Design the fixed base of a small six-axis robot arm, 400 a year. Heights are from the bench, positions from the upright turning axis. The bench has four M8 threads on a 140 mm square and two 6 mm pins, 77 mm to one side and 40 mm to front and back. On top, at 161 mm, sits a reducer with a 74 mm body and twelve M3 screws on an 84 mm circle; the turret turns round it, its underside at 153 mm. A belt motor hangs 85 mm behind the axis from a plate with four M4 screws, 44 × 72 mm apart, against faces at 116 mm. A 120 × 124 mm connector plate closes the rear, 150 mm back and centred at 72 mm. A 10 mm stop pin stands 63 mm in front and takes 1160 N. The side away from the bench's pins takes an M20 × 1.5 service plug, 12 mm forward, 95 mm up and 85 mm out; inside, on M4 threads at 116 mm, a harness clip 50 mm out and an earth tag 44 mm out and 25 mm back; and on top, at 145 mm, a zero plate with two M2.5 screws 28 mm apart, 130 mm back and 40 mm out. The arm tilts the base with 240 N m and twists it with 73 N m. Stay within 110 mm to each side, and seal to IP65.

The base is a housing with many seats at different heights, so at 400 a year it is sand cast in A356 on one core, then milled. Walls are 5 mm, with 1.2° of draft.

A round tower carries the reducer on a 98 mm boss, whose face stands 9 mm above the deck; the deck at 152 mm leaves the turret 1 mm. A box behind holds motor and connectors. Its sides would stand over the rear bolt heads, so they are scooped there.

The foot is 170 mm square and 11 mm thick. The 240 N m loads two bolts with 240 / 0.14 / 2 = 860 N each.

Posts from the roof carry the motor plate, which is screwed on from below through the open floor. A 5.5 mm recess takes a bottom plate clear of the bench. The stop pin sits 20 mm deep in a 24 mm boss. Screw holes in the outer rims end blind in bosses, so they can't leak.

The model, in CadQuery:

```python
"""Base."""

import math

import cadquery as cq

STOCK = 1.5  # on the cast faces that are machined
DRAFT = math.tan(math.radians(1.2))
NOTCH = (4, 6, 1.2)  # width, length and depth of the two notches that line up across a joint at its zero
LEAD = 0.5  # lead-in chamfers
PITCH = {2.5: 0.45, 3: 0.5, 4: 0.7}
CLEAR = {8: 9}
HOLLOW_20 = {"pcd": 84, "n": 12, "body": 74}
J1_BELT = {"big": 48, "small": 30, "teeth": 96}
BELT_PITCH = 3
BASE_H, BASE_R_TOP, BASE_WALL = 152, 79, 5
FOOT, FOOT_H, FOOT_BOLTS, FOOT_PINS = 170, 11, 140, [(40, 77), (-40, 77)]
BOX_X, BOX_HALF, BOX_H = -150, 64, 144
PAD_HALF_X, PAD_Y, PAD_H = (54, 44), (92, 85), 141  # at the floor, at the top
PAD_STEP, FOOT_BLEND = (2.5, 5), 6  # the pad's face stands out as a panel, lower than its top
PLUG_AT, PLUG_Y = (12, 95), -85
FLOOR_SINK = 5.5
FLOOR_LIP = 12.5
FLOOR_OPENING = 64
J1_SEAT, J1_BOSS_D, J1_MOTOR_Z = 161, 99, 112
STOP_R = 63
STOP_PIN_D = 10
STOP_SUNK = 20
STOP_BOSS = 24
BASE_CLIP, BASE_EARTH = (0, -50), (-25, -44)  # on posts under the roof
PANEL_OPENING = (96, 102)
PANEL_Z = 72
ZERO_HOLES = 28


def arc(centre, r, *angles):
    return [(centre[0] + r * math.cos(math.radians(a)), centre[1] + r * math.sin(math.radians(a))) for a in angles]


def grid(size, centre=(0, 0)):
    return [(centre[0] + i * size[0] / 2, centre[1] + j * size[1] / 2) for i, j in ((1, 1), (-1, 1), (-1, -1), (1, -1))]


def level(z):
    return cq.Workplane("XY", origin=(0, 0, z))


def pad(size, centre=(0, 0), r=0):
    """A rectangle with its corners rounded by r."""
    sketch = cq.Sketch().push([centre]).rect(*size).reset()
    return sketch.vertices().fillet(r).reset() if r else sketch


def taper(bottom, outline, top, end):
    """A straight-sided solid between two outlines."""
    return (
        cq.Workplane("XY")
        .placeSketch(outline.moved(cq.Location((0, 0, bottom))), end.moved(cq.Location((0, 0, top))))
        .loft(ruled=True)
    )


def cones(d, bottom, end_d, top, spots=((0, 0),)):
    """Upright cones, d wide at the bottom and end_d at the top."""
    cone = cq.Solid.makeCone(d / 2, end_d / 2, top - bottom)
    return level(bottom).pushPoints(list(spots)).eachpoint(lambda loc: cone.moved(loc), True)


def turned(profile):
    """The solid of a (radius, z) outline about z."""
    return cq.Workplane("XZ").polyline(profile).close().revolve(360, (0, 0, 0), (0, 1, 0))


def bores(places, profile, into):
    """Hole tools at the points of a workplane, from (radius, depth) outlines; `into` is 1 along its normal, -1 against it."""
    outline = [(0, -0.2), (profile[0][0], -0.2), *profile]
    tool = turned([(r, into * depth) for r, depth in outline]).val()
    return places.eachpoint(lambda loc: tool.moved(loc), True)


def reamed(places, d, depth, into=1):
    return bores(places, [(d / 2, depth), (0, depth + d / 2 * math.tan(math.radians(20)))], into)


def tapped(places, d, depth, into=1):
    """A thread's hole with its tap drill beyond it."""
    core, deep = (d - PITCH[d]) / 2, depth + 3 * PITCH[d]
    tip = core * math.tan(math.radians(20))
    return bores(places, [(d / 2, depth), (core, depth), (core, deep), (0, deep + tip)], into)


def pitch_r(teeth):
    return teeth * BELT_PITCH / (2 * math.pi)


def centres(belt):
    """The distance between a belt's two pulleys."""
    length = belt["teeth"] * BELT_PITCH
    r1, r2, c = pitch_r(belt["big"]), pitch_r(belt["small"]), length / 3
    for _ in range(20):
        a = math.asin((r1 - r2) / c)
        c = (length - r1 * (math.pi + 2 * a) - r2 * (math.pi - 2 * a)) / (2 * math.cos(a))
    return c


J1_MOTOR = (-centres(J1_BELT), 0)
J1_PLATE_SCREWS = grid((44, 72), J1_MOTOR)
FLOOR_SCREWS = [*arc((0, 0), 69, 0, 70, 290), (-95, 54), (-95, -54), (-137, 0)]
PANEL_SCREWS = [(y, PANEL_Z + z) for y in (-54, 54) for z in (-56, 0, 56)]
BASE_ZERO = (-130, -40)
BASE_ZERO_SCREWS = [(BASE_ZERO[0], BASE_ZERO[1] + k * ZERO_HOLES / 2) for k in (-1, 1)]
REAR_BOLTS = [at for at in grid((FOOT_BOLTS, FOOT_BOLTS)) if at[0] < 0]


def floor_block(r, bottom, top):
    """The round of the base and its box, as the bottom plate covers them."""
    half, back = r - 15, -68 - r
    return (
        level(bottom).circle(r).extrude(top - bottom)
        .union(level(bottom).center(back / 2, 0).rect(-back, 2 * half).extrude(top - bottom))
        .edges("|Z").filter(lambda e: e.Center().x < -1)
        .fillet(10)
    )


def base_outside():
    top, lean, (step, drop) = BASE_H + STOCK, BASE_H * DRAFT, PAD_STEP
    toe = BASE_R_TOP + (BASE_H - FOOT_H - FOOT_BLEND) * DRAFT + FOOT_BLEND - 0.2

    def box(more):
        return pad((-BOX_X + STOCK, 2 * (BOX_HALF + more)), ((BOX_X - STOCK) / 2, 0), 3)

    def side(k, narrower, back):
        return pad(
            (2 * (PAD_HALF_X[k] - narrower), PAD_Y[k] - back - 40),
            (0, -(PAD_Y[k] - back + 40) / 2),
            5 - narrower,
        )

    cove = (
        level(FOOT_H - 3).circle(toe).extrude(FOOT_BLEND + 2.8)
        .cut(
            cq.Workplane("XZ")
            .moveTo(toe, FOOT_H + FOOT_BLEND - 0.1)
            .circle(FOOT_BLEND)
            .revolve(360, (0, 0, 0), (0, 1, 0))
        )
        .intersect(taper(FOOT_H - 4, pad((FOOT - 1, FOOT - 1)), FOOT_H + FOOT_BLEND, pad((FOOT - 7, FOOT - 7))))
    )
    return (
        cones(2 * (BASE_R_TOP + lean), -STOCK, 2 * BASE_R_TOP, top)
        .union(taper(-STOCK, box(lean), BOX_H, box(0)).faces(">Z").edges().fillet(2))
        .union(taper(-STOCK, side(0, 0, step), PAD_H, side(1, 0, step)).faces(">Z").edges().fillet(3))
        .union(taper(-STOCK, side(0, 3, 0), PAD_H - drop, side(1, 3, 0)).faces(">Z").edges().fillet(1))
        .union(
            taper(-STOCK, pad((FOOT + 0.6, FOOT + 0.6), r=12), FOOT_H, pad((FOOT, FOOT), r=12))
            .faces(">Z").edges().fillet(1.5)
        )
        .union(cove)
        .cut(cones(15, FOOT_H, 20, BOX_H + 1, REAR_BOLTS))
        .union(cones(J1_BOSS_D + 0.5, top, J1_BOSS_D, J1_SEAT + STOCK))
        .union(taper(BOX_H, pad((13, 41), BASE_ZERO, 4), BOX_H + 2, pad((12, 40), BASE_ZERO, 4)))
    )


def base_room():
    r, half, back, lean = BASE_R_TOP - BASE_WALL, BOX_HALF - BASE_WALL, BOX_X + 7, BASE_H * DRAFT * 0.9

    def box(more):
        return pad((-back, 2 * (half + more)), (back / 2, 0), 9)

    def side(k):
        return pad((2 * PAD_HALF_X[k] - 11, PAD_Y[k] - 48), (0, -(PAD_Y[k] + 32) / 2), 4)

    panel_bosses = (
        cq.Workplane("YZ", origin=(BOX_X, 0, 0))
        .pushPoints([(y + math.copysign(4, y), z) for y, z in PANEL_SCREWS])
        .rect(18, 10).extrude(11.5)
        .edges("|X").fillet(4)
    )
    panel_opening = (
        cq.Workplane("YZ", origin=(BOX_X - 8, 0, 0))
        .center(0, PANEL_Z)
        .rect(*PANEL_OPENING).extrude(18)
        .edges("|X").fillet(7)
    )
    return (
        cones(2 * (r + lean), FLOOR_LIP, 2 * r, BASE_H - 6)
        .union(taper(FLOOR_LIP, box(lean), BOX_H - 4.5, box(0)))
        .union(taper(FLOOR_LIP, side(0), PAD_H - BASE_WALL, side(1)))
        .cut(cones(12, J1_MOTOR_Z + 4 - STOCK, 14, BASE_H, [*J1_PLATE_SCREWS, BASE_CLIP, BASE_EARTH]))
        .cut(cones(25, FLOOR_LIP, 30, BOX_H, REAR_BOLTS))
        .cut(level(BASE_H - STOP_SUNK - 5).moveTo(STOP_R + 2, 0).circle(STOP_BOSS / 2).extrude(STOP_SUNK + 5))
        # bosses that keep the outer screws' holes blind
        .cut(level(FLOOR_LIP - 1).pushPoints(FLOOR_SCREWS).circle(4.5).extrude(5))
        .cut(level(BOX_H - 7).pushPoints(BASE_ZERO_SCREWS).circle(3.5).extrude(7))
        .cut(panel_bosses)
        .union(floor_block(FLOOR_OPENING, -STOCK, FLOOR_LIP))
        .union(level(BASE_H - 7).circle(HOLLOW_20["body"] / 2 - STOCK).extrude(J1_SEAT + STOCK - BASE_H + 7))
        .union(panel_opening)
    )


base = base_outside().cut(base_room())

# mounting face, and the recess for the bottom plate
base = base.cut(level(0).rect(800, 800).extrude(-STOCK - 1), clean=False)
base = base.cut(floor_block(75, -1, FLOOR_SINK), clean=False)

# reducer seat and deck
base = base.cut(level(J1_SEAT).circle(J1_BOSS_D / 2 + 15).extrude(STOCK + 1), clean=False)
base = base.cut(
    level(BASE_H).circle(BASE_R_TOP + 4).circle((J1_BOSS_D - 1) / 2).extrude(J1_SEAT - BASE_H + 1), clean=False
)

# zero notch: at the axis' zero a gauge pin lies in it and its mate
width, length, depth = NOTCH
base = base.cut(
    level(BASE_H - length)
    .center(0, BASE_R_TOP - depth + width / 2 + 3)
    .slot2D(6 + width, width, 90)
    .extrude(length + 1),
    clean=False,
)

# zero plate pad
base = base.cut(
    level(BOX_H + 1).center(*BASE_ZERO).rect(26, 56).extrude(2).edges("|Z").fillet(11), clean=False
)

# connector face
base = base.cut(cq.Workplane("YZ", origin=(BOX_X, 0, 0)).rect(800, 800).extrude(-6), clean=False)

# motor plate bosses, clip and earth posts
base = base.cut(
    level(J1_MOTOR_Z + 4).pushPoints([*J1_PLATE_SCREWS, BASE_CLIP, BASE_EARTH]).circle(11.5).extrude(-3), clean=False
)

# reducer bore
bore_r = HOLLOW_20["body"] / 2
base = base.cut(
    turned([
        (0, BASE_H - 7),
        (bore_r, BASE_H - 7),
        (bore_r, J1_SEAT - LEAD),
        (bore_r + LEAD, J1_SEAT),
        (bore_r + LEAD, J1_SEAT + 1),
        (0, J1_SEAT + 1),
    ]),
    clean=False,
)

# plug face and service plug
plug = cq.Workplane("XZ", origin=(0, PLUG_Y, 0)).moveTo(*PLUG_AT)
base = base.cut(plug.circle(13.5).extrude(5), clean=False)
plug = cq.Workplane("XZ", origin=(0, PLUG_Y, 0)).moveTo(*PLUG_AT)
base = base.cut(plug.circle(10).extrude(-7.5), clean=False)

# foot bolts and locating pins
base = base.cut(
    level(0).rarray(FOOT_BOLTS, FOOT_BOLTS, 2, 2).circle(CLEAR[8] / 2).extrude(FOOT_H + 1), clean=False
)
base = base.cut(reamed(level(0).pushPoints(FOOT_PINS), 6, 6), clean=False)

# bottom plate
base = base.cut(tapped(level(FLOOR_SINK).pushPoints(FLOOR_SCREWS), 4, 6.7), clean=False)

# reducer flange
base = base.cut(
    tapped(level(J1_SEAT).polarArray(HOLLOW_20["pcd"] / 2, 0, 360, HOLLOW_20["n"]), 3, 9, into=-1), clean=False
)

# stop pin
base = base.cut(reamed(level(BASE_H).pushPoints([(STOP_R, 0)]), STOP_PIN_D, STOP_SUNK + 0.5, into=-1), clean=False)

# zero plate
base = base.cut(tapped(level(BOX_H + 1).pushPoints(BASE_ZERO_SCREWS), 2.5, 4.3, into=-1), clean=False)

# connector plate
base = base.cut(
    tapped(cq.Workplane("YZ", origin=(BOX_X, 0, 0)).pushPoints(PANEL_SCREWS), 4, 6.7), clean=False
)

# motor plate, clip and earth
base = base.cut(tapped(level(J1_MOTOR_Z + 4).pushPoints(J1_PLATE_SCREWS), 4, 10), clean=False)
base = base.cut(tapped(level(J1_MOTOR_Z + 4).pushPoints([BASE_CLIP, BASE_EARTH]), 4, 8), clean=False)

result = base
```
